A robot's sliding door wraps round its front corners. I need the piece that joins its right edge to the guide and the belt. Datum: the floor between the wheels, x right, z up, lengths ahead of the wheel axis.

The door's three bosses, for 3.5 mm screws, end 209 ahead, at x 108, z 618, 698 and 778. Its inner corner has a 72 mm radius about x 130, 145 ahead. Another door's face slides past 202 ahead. The piece then runs back through a slot, at x 190 to 196. Behind it, two guide sliders end at x 192, 31 ahead; each takes two 2.9 mm screws, 16 apart, about z 618 and 778. The belt's clamp also ends at x 192, 12 ahead, with two such screws at z 602.5 and 611.5. The belt's pulley, 16 mm across, turns about z 627, 1 behind the axis, and reaches out to x 200.

These heights are for the shut door. It moves 280 mm down to open. Somebody may push its edge with 40 N. 2,000 a year.

All the mating faces lie on one strip that turns a single corner, so a flat blank can be laser cut with every hole in it and then rolled. I use 2 mm 5052-H32, which takes the curve without cracking, and anodise it black because it shows in the slot.

The inner radius is 62 mm, about the same centre as the door's corner. So the sheet keeps 8 mm from the door all the way round, and 5 from the other door's face.

It is 200 mm high, to hold both sliders, 160 mm apart. A 40 N push at the bosses acts 85 mm from the side leg. Across the slider holes that bends it with 40 x 85 / 125 mm³ = 27 MPa.

Its give matters more. If this piece took the push alone, free to turn at the bosses, its side leg would let them back by 40 x 85² x 114 / (70,000 x 133) = 3.5 mm, and its curve by 1.8 more. That is over the 5 mm to the other door, and the screw heads at the bosses, 3 mm high, have only 2. The door and its left-hand piece hold back part of this, but I have no figure for it. So push a finished door's edge with 40 N before the series is made. If the heads touch, stick a 3.5 mm hard felt strip beside them, to meet the other door first.

Behind the sliders only the belt's clamp needs metal. There I leave an 18 mm high tab at the bottom, 3 mm below the pulley, and cut the rest away, as it would strike the pulley.

CAD program (build123d, mm):

```python
"""Upper right carrier, right as one faces the doors. y points to the rear, so the brief's lengths ahead are negative here."""

from functools import cache
from build123d import *

HALF_D = 220
CORNER = 75
WALL = 3
SIDE_END = HALF_D - CORNER  # how far ahead the centre of the door's corner lies
DOOR_STEP = 18
SHEET = 2
FRAME_X = 162
TRAVEL, BAY_Z = 280, 607  # the motors lie in the bay between the compartments
WEB = 4
SLIDER_W = 20
SLIDER_L = 30
SLIDER_HOLES = 16
SLIDER_END = 20
CARRIER_OFF, CARRIER_H, CARRIER_X, DOOR_BOSS_X, DOOR_BOSS_H = 13, 200, 95, 108, 8
GRIP_H = 18
GRIP_Y = (14, 30)
GRIP_SCREW_Y = 19
GRIP_HOLES = 9
BELT_Y = 32
BELT_SPAN = 330
SLACKEN = 5
TIGHTEN = 3
LOCK_PIN = 5
LOCK_GAP = 1


class Track:
    """One door's way on the posts: its web's outer face, its rail's middle, the way it opens and how far it lies behind the skin."""

    def __init__(self, name, x, y, way, inset):
        self.name, self.x, self.y, self.way, self.inset = name, x, y, way, inset
        self.belt_y = y + BELT_Y
        self.shaft_z = BAY_Z - way * 20
        self.idler_z = self.shaft_z + way * BELT_SPAN
        self.slot_z = self.idler_z + way * (TIGHTEN - SLACKEN) / 2
        self.lead = BAY_Z + way * GRIP_H / 2  # the carrier's leading and trailing edges, door shut
        self.tail = self.lead - way * CARRIER_H
        self.z0, self.z1 = sorted((self.lead, self.tail))
        self.slider_zs = (self.z0 + SLIDER_END, self.z1 - SLIDER_END)
        self.boss_zs = (self.slider_zs[0], (self.z0 + self.z1) / 2, self.slider_zs[1])
        self.stop_zs = (self.tail, self.lead + way * TRAVEL)
        self.lock_z = self.lead + way * (SLIDER_L / 2 - SLIDER_END + LOCK_GAP + LOCK_PIN / 2)  # just ahead of the leading slider
        self.sensors = ((self.tail + way * 2, way), (self.stop_zs[1] - way * 2, -way))  # sensing spot, and the way to the bay
        self.front = -HALF_D + inset + WALL + DOOR_BOSS_H


LOWER = Track("lower", FRAME_X + WEB, -101, 1, DOOR_STEP)
UPPER = Track("upper", LOWER.x + CARRIER_OFF, -31, -1, 0)
SIDES = (-1, 1)
UP = (0, 0, 1)
FRONT = (0, -1, 0)
REAR = (0, 1, 0)
RIGHT = (1, 0, 0)
UNDER = (Align.CENTER, Align.CENTER, Align.MAX)
CUT = Mode.SUBTRACT


def aim(point, way, x_way=None):
    """A place whose z points along way."""
    return Plane(point, x_dir=x_way or (REAR if way[0] else RIGHT), z_dir=way).location


def outline(points, radius=0):
    with BuildSketch() as sketch:
        with BuildLine():
            Polyline(*points, close=True)
        make_face()
        if radius:
            fillet(sketch.vertices(), radius)
    return sketch.sketch


def panel(x0, x1, y0, y1, radius=0):
    return outline([(x0, y0), (x1, y0), (x1, y1), (x0, y1)], radius)


def bent(points, thickness, radius=None):
    """The section of a bent sheet, about its middle line."""
    middle = [Vector(point) for point in points]
    normals = [Vector(UP).cross(b - a).normalized() for a, b in zip(middle, middle[1:])]
    mitres = [(a + b) / (1 + a.dot(b)) for a, b in zip(normals[:1] + normals, normals + normals[-1:])]
    left, right = ([point + mitre * side * thickness / 2 for point, mitre in zip(middle, mitres)] for side in (1, -1))
    with BuildSketch() as sketch:
        add(outline(left + right[::-1]))
        for k in range(1, len(points) - 1):
            inner, outer = (left[k], right[k]) if normals[k - 1].cross(normals[k]).Z > 0 else (right[k], left[k])
            fillet(sketch.vertices().sort_by_distance(inner)[0], radius or thickness)
            fillet(sketch.vertices().sort_by_distance(outer)[0], (radius or thickness) + thickness)
    return sketch.sketch


def along_z(sketch, z0, z1, mode=Mode.ADD):
    extrude(Plane.XY.offset(z0) * sketch, z1 - z0, dir=UP, mode=mode)


def along_x(sketch, x0, x1, mode=Mode.ADD):
    """The sketch is drawn in y and z."""
    extrude(Plane.YZ.offset(x0) * sketch, x1 - x0, dir=RIGHT, mode=mode)


def holes(places, d, depth, mode=CUT):
    """Each place lies on the face and looks out of it."""
    with Locations(*places):
        Cylinder(d / 2, depth, align=UNDER, mode=mode)


def door_carrier(track):
    """It follows the door round its corner, passes the jamb, and takes two sliders and the belt grip"""
    x, y = track.x + CARRIER_OFF + SHEET / 2, track.front + SHEET / 2
    with BuildPart() as carrier:
        along_z(bent([(CARRIER_X, y), (x, y), (x, track.y + GRIP_Y[1])], SHEET, -y - SHEET / 2 - SIDE_END), track.z0, track.z1)
        along_x(panel(track.y + SLIDER_W / 2, track.y + 50, track.lead - track.way * GRIP_H, track.tail - track.way * 10, 3), x - SHEET, x + SHEET, CUT)
        face = lambda y, z: aim((x + SHEET / 2, y, z), RIGHT)
        holes([face(track.y, z + k * SLIDER_HOLES / 2) for z in track.slider_zs for k in SIDES] + [face(track.y + GRIP_SCREW_Y, BAY_Z + k * GRIP_HOLES / 2) for k in SIDES], 3.3, SHEET)
        holes([aim((DOOR_BOSS_X, track.front, z), FRONT) for z in track.boss_zs], 4.2, SHEET)
    return carrier.part


@cache
def make_upper_right_carrier():
    return door_carrier(UPPER)


result = make_upper_right_carrier()
```
